Design the well that a drone's battery drops into; 30,000 a year.

Datum: centreline, underside of the deck, at the pack's front face; y rearward, depths downward. The pack is 43 x 110.2 mm, tapers 1° a side and ends 25.2 deep, on a 1.5 mm foam pad squeezed to 1. Grooves in its flanks at y = 94.85, 2.2 wide and reaching in to 18.8 from the centreline, run from its bottom up to depth 13.2; use them to stop a reversed pack. A 27 x 7 plug at y = 102.35 comes up from below, its blades reaching depth 18.1.

Hooks 12 wide at y = 82.85 on both sides, and one 8 wide in front, need room to depth 3.5. The deck has 2.3 mm holes at (±16, -6.15) and (±14, 116.35). Wires pass at depth 28.2. Hull wedges at y = 80.85 and 97.35 squeeze the sides at depths 23 to 25.5, at full throttle with about 20 N a side, which the two wedges there share.

The pack must slide freely yet find its plug. The walls therefore stand 0.35 mm off it, and only narrow ribs come within 0.1 mm: three on each side and two at each end. Their tops flare at 7° over 3.5 mm to lead the pack in. Ribs are also easier to correct in the mould than whole walls.

Two keys, 1.2 mm thick, rise to depth 13.7. A reversed pack lands on them 4.4 mm above the blades.

The floor lies at depth 26.2, which squeezes the foam to 1 mm. At 1.1 mm thick it ends at 27.3 and clears the wires. It also works as a strut, which at this thickness buckles long before it crushes. Over the 44 mm span, with E at 2300 MPa, a strip 10 mm wide gives way at 13 N, but one 30 mm wide holds 39 N, about twice the 20 N, and 98 mm of floor lie ahead of the plug's opening. The wedges press 2.5 mm above the floor's middle, so in flight the walls also lean in a little, until the pack props them.

I mould it in PC-ABS, which is tough when packs are dropped in and keeps its shape beside a warm one. Ears with screw holes hang it from the deck. The rim is notched 3.7 deep for the hooks, and the floor is open round the plug.

The model, in FreeCAD:

```python
"""Battery bay. z runs up from the ground under the drone, y rearward; the brief's datum lies at y = -33.85, z = 54.7."""

import FreeCAD as App
import Part
from FreeCAD import Vector
from math import radians, sqrt, tan

WALL, DRAFT = 1.3, 1
SHUT_OFF = 3  # lean of the edges of windows, along which the mould's halves shut on each other
CORNER = 0.6
DECK = 56
BATTERY_FRONT = -34
BATTERY_REAR = 76.5
SEAM_GAP = 0.15  # each side of a seam
CLEAR = 2.3


def pair(x, y):
    return [(x, y), (-x, y)]


BAY_SCREWS = pair(16, -40) + pair(14, 82.5)  # they pass the deck and also draw down two covers on top of it
LATCH_Y = 49
LATCH_W = 12
CASE_HALF, CASE_Z, CASE_WALL, BAY_PLAY = 21.5, 29.5, 1.1, 0.35
GUIDE_PLAY, SIDE_GUIDES, END_GUIDE_X = 0.1, (-24, 30, 70), 12  # ribs in the bay
KEY_Y, KEY, KEY_TOP = 61, (2.3, 1.2), 41  # depth and width of the two keys; a pack that is the wrong way round stops on them, 4 above the blades
BAY_PAD_GAP = 1
CATCH_W = 8
POWER_Y = 68.5
POWER_PLUG = (27, 7)


def contour(outline, z, grow=0.0):
    """A closed rectangle (x0, x1, y0, y1) or (x0, x1, y0, y1, radius), moved outward by grow."""
    x0, x1, y0, y1, *radius = outline
    x0, x1, y0, y1 = x0 - grow, x1 + grow, y0 - grow, y1 + grow
    if not radius:
        return Part.makePolygon([Vector(x, y, z) for x, y in ((x0, y0), (x1, y0), (x1, y1), (x0, y1), (x0, y0))])
    r = radius[0] + grow
    k = r * (1 - sqrt(0.5))
    turns = [
        ((x0, y0 + r), (x0 + k, y0 + k), (x0 + r, y0)),
        ((x1 - r, y0), (x1 - k, y0 + k), (x1, y0 + r)),
        ((x1, y1 - r), (x1 - k, y1 - k), (x1 - r, y1)),
        ((x0 + r, y1), (x0 + k, y1 - k), (x0, y1 - r)),
    ]
    turns = [[Vector(x, y, z) for x, y in turn] for turn in turns]
    edges = []
    for turn, following in zip(turns, turns[1:] + turns[:1]):
        edges.append(Part.Arc(*turn).toShape())
        edges.append(Part.LineSegment(turn[2], following[0]).toShape())
    return Part.Wire(edges)


def pad(outline, z0, z1, draft=DRAFT, grow=0.0):
    """An extrusion that has its outline at z0 and narrows toward z1; a negative draft widens it."""
    end = grow - abs(z1 - z0) * tan(radians(draft))
    return Part.makeLoft([contour(outline, z0, grow), contour(outline, z1, end)], True, True)


def about(at, w, l, *radius):
    return (at[0] - w / 2, at[0] + w / 2, at[1] - l / 2, at[1] + l / 2, *radius)


def rib(outline, root, tip):
    """A rib or a notch that has its outline at its tip and is wider toward its root."""
    return pad(outline, tip, root, -0.6)


def opening(outline, mouth, floor):
    """A window in a wall's rim that has its outline at its floor and is wider toward its mouth."""
    return pad(outline, floor, mouth, -SHUT_OFF)


def rounded(tub, bottom, radius):
    """A tub with the edges round its bottom rounded."""
    return tub.makeFillet(radius, [e for e in tub.Edges if abs(e.CenterOfMass.z - bottom) < 0.01])


def both(*shapes):
    return [*shapes, *(s.mirror(Vector(0, 0, 0), Vector(1, 0, 0)) for s in shapes)]


CEILING = DECK - WALL
BATTERY_OUTLINE = (-CASE_HALF, CASE_HALF, BATTERY_FRONT + SEAM_GAP, BATTERY_REAR - SEAM_GAP, 1.6)
BAY_FLOOR = CASE_Z - BAY_PAD_GAP


def battery_tub(top, bottom, grow):
    """A drafted tub on the battery's outline."""
    return pad((*BATTERY_OUTLINE[:4], BATTERY_OUTLINE[4] + 1.2), top, bottom, grow=grow)


HOOK_Z = 51.8


def bay_notches():
    latch = (CASE_HALF - 1, CASE_HALF + 3, LATCH_Y - LATCH_W / 2 - 0.15, LATCH_Y + LATCH_W / 2 + 0.15)
    front = BATTERY_FRONT + SEAM_GAP
    catch = (-CATCH_W / 2 - 0.15, CATCH_W / 2 + 0.15, front - 3, front + 1)
    return [*both(opening(latch, DECK, HOOK_Z - 0.8)), opening(catch, DECK, HOOK_Z - 0.8)]


def make_battery_bay():
    bottom = BAY_FLOOR - CASE_WALL
    bay = rounded(battery_tub(CEILING, bottom, BAY_PLAY + CASE_WALL), bottom, CASE_WALL + CORNER)

    lugs = []
    for x, y in BAY_SCREWS:
        outline = about((x, y - 1.5 * (1 if y > 0 else -1)), 8, 9.6, 2)
        lug = Part.Face(contour(outline, CEILING)).extrude(Vector(0, 0, -CASE_WALL))
        lugs.append(lug.cut(Part.makeCylinder(CLEAR / 2, CASE_WALL + 2, Vector(x, y, CEILING - CASE_WALL - 1))))
    bay = bay.multiFuse(lugs).removeSplitter()
    bay = bay.cut(rounded(battery_tub(CEILING + 0.5, BAY_FLOOR, BAY_PLAY), BAY_FLOOR, CORNER))

    # full-height guide ribs with a lead-in, and the keys
    places = [about((CASE_HALF, y), 2, 1.4) for y in SIDE_GUIDES] + [about((END_GUIDE_X, y), 1.4, 2) for y in (BATTERY_FRONT, BATTERY_REAR)]
    way_in = [battery_tub(DECK, BAY_FLOOR - 1, GUIDE_PLAY), pad(BATTERY_OUTLINE, CEILING, CEILING - 4, 7, BAY_PLAY + 0.1)]
    within = battery_tub(CEILING, BAY_FLOOR - 0.3, BAY_PLAY + 0.4)
    guides = []
    for outline in places:
        guide = rib(outline, BAY_FLOOR - 0.3, CEILING - 0.1).common(within)
        for tool in way_in:
            guide = guide.cut(tool)
        guides.append(guide)
    key = rib((CASE_HALF - KEY[0], CASE_HALF + 1, KEY_Y - KEY[1] / 2, KEY_Y + KEY[1] / 2), BAY_FLOOR - 0.3, KEY_TOP).common(within)
    bay = bay.multiFuse(both(*guides, key)).removeSplitter()

    for notch in bay_notches():
        bay = bay.cut(notch)
    bay = bay.cut(pad(about((0, POWER_Y), *POWER_PLUG, 0.5), BAY_FLOOR - 2, BAY_FLOOR + 1, 0, 0.6))
    return bay.removeSplitter()


result = make_battery_bay()
Part.show(result)
```
